Copper leaves that grip 4.8 mm blades lose pressure after years of warmth at 200 A, so each of twelve such contacts in a busway plug-in unit needs a backing that keeps pressing them together. Heights count from the bar under the contact: the two leaves stand 18 mm wide overall up to about 12 mm, measure 7.8 mm over both from 17 to 28 mm with a blade between them, and flare out above; they are 25 mm long in the switch and 30 mm in the fuse clips, and one pattern must fit both. It has to go on from one end, where a screw head begins 7.4 mm beyond the leaves and where some switch blades sweep out between them down to 16 mm; rooms are dry, up to 40 °C, and the yearly need is 12,000.

Steel keeps its spring at temperatures that slowly relax copper, so the backing is a bow of 1.6 mm spring steel wire, bent in one piece and blackened.

Two straight tips, 20 mm long, lie along the outsides of the leaves and fit both the 25 and the 30 mm contacts. They sit in the straight band, with the flare above and the wider shoulders below, so they can't climb off. Parallel tips 7.6 mm apart inside, against 7.8 over the leaves, would touch as soon as a blade is in, but hardly press. Each side gives about 0.13 mm per newton at the middle of its tip, so 0.1 mm a side would yield only about 0.8 N there, and less than 2 N even beside the bend, too little to back a 200 A contact, and the usual spread in bent wire could take even that away. So the free tips lean in, to stand 3.8 mm apart at mid-length and 1.9 mm at their ends: opened by 2 mm a side at the middle they press with about 15 N, at some 1000 MPa in the wire, about half its strength. To go on, their ends are spread by 3 mm a side, which takes about 9 N.

The legs stand closer than the leaves too, 6.4 mm apart inside when free. With legs 7.6 mm apart, the leaning tips would bear only at their ends, with about 10 N. As it is, the leaves push the tops of the legs out by some 0.7 mm a side, and the tips come to lie almost flat. The model shows the bow free.

At the end of the contact both legs turn down through 4 mm bends and join in a half-round 19 mm lower. That drop gives the wire length to flex, and takes the crossing well below the 16 mm that the blades reach. Between the opened legs a blade has about 1.2 mm on each side at its lowest reach, and more above. The bow stands 4.8 mm beyond the leaves, 2.6 mm short of the screw head.

CAD program (build123d, mm):

```python
"""Jaw spring, drawn free. x = 0 is the end of the leaves; z = 0 is the centre line of the tips, 22.5 above the bar under the contact."""

from build123d import *

SHEET = 1.5
BLADE_T = 4.8
WIRE_D, WIRE_TIP, WIRE_DROP, WIRE_R = 1.6, 20, 19, 4
TIP_GAP = 3.8  # between the free tips at mid-length; the leaves open it to 7.8


def discs(d, *points, mode=Mode.ADD):
    with Locations(*points or [(0, 0)]):
        Circle(d / 2, mode=mode)


def bow_radius(grips):
    return (grips + WIRE_D) / 2 + SHEET - 0.7  # the leaves push the legs out by about as much


grips = BLADE_T

r = bow_radius(grips)
tip = r - (r - (TIP_GAP + WIRE_D) / 2) * (WIRE_TIP + WIRE_R) / (WIRE_TIP / 2 + WIRE_R)  # the tips lean in
with BuildPart() as p:
    with BuildLine():
        for y, end in ((-r, -tip), (r, tip)):
            FilletPolyline((WIRE_TIP, end, 0), (-WIRE_R, y, 0), (-WIRE_R, y, r - WIRE_DROP), radius=WIRE_R)
        ThreePointArc((-WIRE_R, -r, r - WIRE_DROP), (-WIRE_R, 0, -WIRE_DROP), (-WIRE_R, r, r - WIRE_DROP))
    with BuildSketch(Plane((WIRE_TIP, -tip, 0), (0, 0, 1), (WIRE_TIP + WIRE_R, r - tip, 0))):  # square to the leaning tip
        discs(WIRE_D)
    sweep()

result = p.part
```
